The last shaft of a power screwdriver. It carries the bit chuck and takes the bit's thrust. z = 0 is its lower end.

- Chuck: M8 stud, 10 mm long, with a 14 mm shoulder on z = 0. It is tightened to 15 N·m, so the shaft must be held.
- A fixed nut with a 17.5 mm bore surrounds it from z = 17 to 37.
- Two ball bearings, 12 x 21 x 5 mm, have their lower faces at z = 37 and 72. Their outer rings are held in the housing. The inner rings measure 14.9 mm outside.
- Drive: a floating shaft with a 9.6 mm square socket, 13 mm deep. Its countersunk mouth comes to rest on an edge of 12 mm diameter at z = 80.
- Loads: 5 N·m, 70 N upward, 840 rpm.
- The lower end is in view and gets handled.

Torque, thrust and a small thread meet in one slim shaft, so I turn it from 42CrMo4 and mill the flats and the square. Nickel protects the visible end.

From z = 0 to 35 it is 16 mm across and clears the nut by 0.75 mm all round. A 14.4 mm collar follows up to z = 37. It pushes on the lower bearing's inner ring only and passes the 70 N into it. The 12 mm journal takes both bearings, and a circlip in a groove at z = 77 holds them on.

The square is 9.5 mm, from z = 80 to 91, so the drive slides on with 0.1 mm of play. The journal's diameter rounds its corners. At 5 N·m its shear is 5,000 / (0.208 x 9.5³) = 28 MPa.

Two flats, 14 mm across and 12 mm long, lie below the nut, where a spanner reaches them. The M8 thread is 12 mm deep for the 10 mm stud.

The part in FreeCAD (millimetres):

```python
"""Spindle."""

import math
import FreeCAD as App
import Part
from FreeCAD import Vector

NOSE_H = 10
NOSE_SPIGOT = 10
BEARING_BORE = 12
BEARING_W = 5
BEARING_SHOULDER = 14.4
SPACER_L = 30
CLIP_GROOVE_D, CLIP_GROOVE_W = 11.5, 1.1  # DIN 471, 12 x 1
SQUARE = 9.5
SQUARE_L = 11
SPINDLE_D, SPINDLE_OUT, SPINDLE_FLATS, SPINDLE_FLAT_L, CHUCK_THREAD = 16, 17, 14, 12, 8
SPINDLE_SEAT = SPINDLE_OUT + NOSE_H + NOSE_SPIGOT
SPINDLE_CLIP = SPINDLE_SEAT + 2 * BEARING_W + SPACER_L
SPINDLE_SQUARE = SPINDLE_CLIP + 3
PITCH = {2: 0.4, 2.5: 0.45, 3: 0.5, 4: 0.7, 5: 0.8, 6: 1, 8: 1.25}


def core_d(d):
    steps = 20 if d <= 3 else 10
    return math.ceil((d - PITCH[d]) * steps - 1e-6) / steps


def core_depth(d, depth):
    return round(depth + 2 * PITCH[d], 1)


def tapped_hole(d, depth):
    """A blind thread up from the origin, drilled two pitches deeper."""
    thread = Part.makeCylinder(d / 2, depth)
    core = Part.makeCylinder(core_d(d) / 2, core_depth(d, depth))
    return thread.fuse(core)


def stepped(z, *rows, edge=0.3):
    """(diameter, z) points of a shaft from rows of (diameter, up to z), with a lead-in on each outer corner."""
    points = []
    for k, (d, top) in enumerate(rows):
        drops = [(d - rows[j][0]) / 2 if 0 <= j < len(rows) else 9 for j in (k - 1, k + 1)]
        low, high = [min(edge, round(drop / 2, 1)) if drop >= 0.2 else 0 for drop in drops]
        points += [(d - 2 * low, z), (d, z + low)] if low else [(d, z)]
        points += [(d, top - high), (d - 2 * high, top)] if high else [(d, top)]
        z = top
    return points


def turned(outside):
    """The solid turned from a (diameter, z) contour."""
    contour = outside + [(0, outside[-1][1]), (0, outside[0][1])]
    points = [Vector(d / 2, 0, z) for d, z in contour]
    section = Part.Face(Part.makePolygon(points + points[:1]))
    return section.revolve(Vector(0, 0, 0), Vector(0, 0, 1), 360)


def flats(across, z0, z1):
    """Two spanner flats, square to x."""
    return [Part.makeBox(10, 40, z1 - z0, Vector(x, -20, z0)) for x in (across / 2, -across / 2 - 10)]


SPINDLE = stepped(0, (SPINDLE_D, SPINDLE_SEAT - 2), (BEARING_SHOULDER, SPINDLE_SEAT), (BEARING_BORE, SPINDLE_SQUARE + SQUARE_L))
SPINDLE_THREAD_L = 12


def square_drive(z0, z1):
    waste = Part.makeBox(2 * SQUARE, 2 * SQUARE, z1 - z0, Vector(-SQUARE, -SQUARE, z0))
    return waste.cut(Part.makeBox(SQUARE, SQUARE, z1 - z0, Vector(-SQUARE / 2, -SQUARE / 2, z0)))


def clip_groove(z):
    outer = Part.makeCylinder(BEARING_SHOULDER / 2, CLIP_GROOVE_W, Vector(0, 0, z))
    return outer.cut(Part.makeCylinder(CLIP_GROOVE_D / 2, CLIP_GROOVE_W, Vector(0, 0, z)))


spindle = turned(SPINDLE)
spindle = spindle.cut(clip_groove(SPINDLE_CLIP))
spindle = spindle.cut(square_drive(SPINDLE_SQUARE, SPINDLE_SQUARE + SQUARE_L))
for flat in flats(SPINDLE_FLATS, 0, SPINDLE_FLAT_L):
    spindle = spindle.cut(flat)
spindle = spindle.cut(tapped_hole(CHUCK_THREAD, SPINDLE_THREAD_L))

result = spindle.removeSplitter()
Part.show(result)
```
